Buffer spilled on a centrifuge's control panel can seep past the knobs, and the mains circuit board lies right below. This part catches it and leads it away.
- Datum: midway between its two supports, on their tops; x rearward, y sideways, z up.
- Supports: two 7.5 mm bosses at y ±76, each cored for a 3.5 mm screw.
- Panel openings above: x -10 to 20, y within ±72.
- The timer's lowest corner, where drops gather, is at x -19, z 3.7. From there its underside rises 9° rearward.
- Board below: y ±70, top face at z -9.4.
- Floor drains at y ±88; liquid must fall outside the board.
- The tray's front wall is at x -25.7.
- Contact with salt solutions and 70% ethanol; a fault on the board must not set it alight.
- We need 4,000 a year.

Liquid has to leave sideways, past the board's ends, so the shield is a gutter with open ends. The plate measures 48 x 164 mm. It ends 12 mm beyond the board on each side, and what runs off falls beside the drains.

A 3 mm rim along the front and rear edges keeps liquid from running over them. The front edge lies 5 mm ahead of the timer's lowest corner, so drops from there land inside the rim. The ends carry no rim, since one would hold the liquid back.

Flame-retardant ABS insulates above mains parts and doesn't feed a fire. At 4,000 a year it is injection moulded, in a simple open-and-shut tool. The plate is 1.5 mm thick, which leaves 2.2 mm under the timer's corner. The rims are 1.3 mm thick at the top and have 1° of draft. Two 3.8 mm holes pass the 3.5 mm screws.

The part in FreeCAD (millimetres):

```python
"""Drip shield."""

import math
import FreeCAD as App
import Part
from FreeCAD import Vector


def tan(degrees):
    return math.tan(math.radians(degrees))


def mirrored(*points):
    return [(x, side * y) for x, y in points for side in (1, -1)]


DRAFT = 1
SHIELD_X = -138
SHIELD_L = 48
SHIELD_W = 164
SHIELD_T = 1.5
SHIELD_SCREWS = mirrored((SHIELD_X, 76))


def rounded_rectangle(length, width, radius, z):
    """A centred rectangular wire with round corners at height z."""
    x, y = length / 2 - radius, width / 2 - radius
    arcs = [
        Part.makeCircle(radius, Vector(cx, cy, z), Vector(0, 0, 1), angle, angle + 90)
        for cx, cy, angle in ((x, y, 0), (-x, y, 90), (-x, -y, 180), (x, -y, 270))
    ]
    edges = []
    for arc, following in zip(arcs, arcs[1:] + arcs[:1]):
        start = arc.valueAt(arc.LastParameter)
        end = following.valueAt(following.FirstParameter)
        edges += [arc, Part.makeLine(start, end)]
    return Part.Wire(edges)


def pad(length, width, root, end, corner=0.5, draft=DRAFT):
    """A drafted block that has these sizes at its end and grows toward its root."""
    profiles = []
    for z, more in ((root, abs(end - root) * tan(draft)), (end, 0)):
        profiles.append(
            rounded_rectangle(length + 2 * more, width + 2 * more, corner + more, z)
        )
    return Part.makeLoft(profiles, True, True)


part = pad(SHIELD_L, SHIELD_W, 0, SHIELD_T)

wall = pad(SHIELD_T - 0.2, SHIELD_W - 1.2, SHIELD_T, SHIELD_T + 3)
wall_x = (SHIELD_L - SHIELD_T) / 2
part = part.fuse([wall.translated(Vector(x, 0, 0)) for x in (-wall_x, wall_x)])

holes = [
    Part.makeCylinder(1.9, SHIELD_T + 2, Vector(0, y, -1)) for _, y in SHIELD_SCREWS
]
part = part.cut(holes)

result = part
Part.show(result)
```
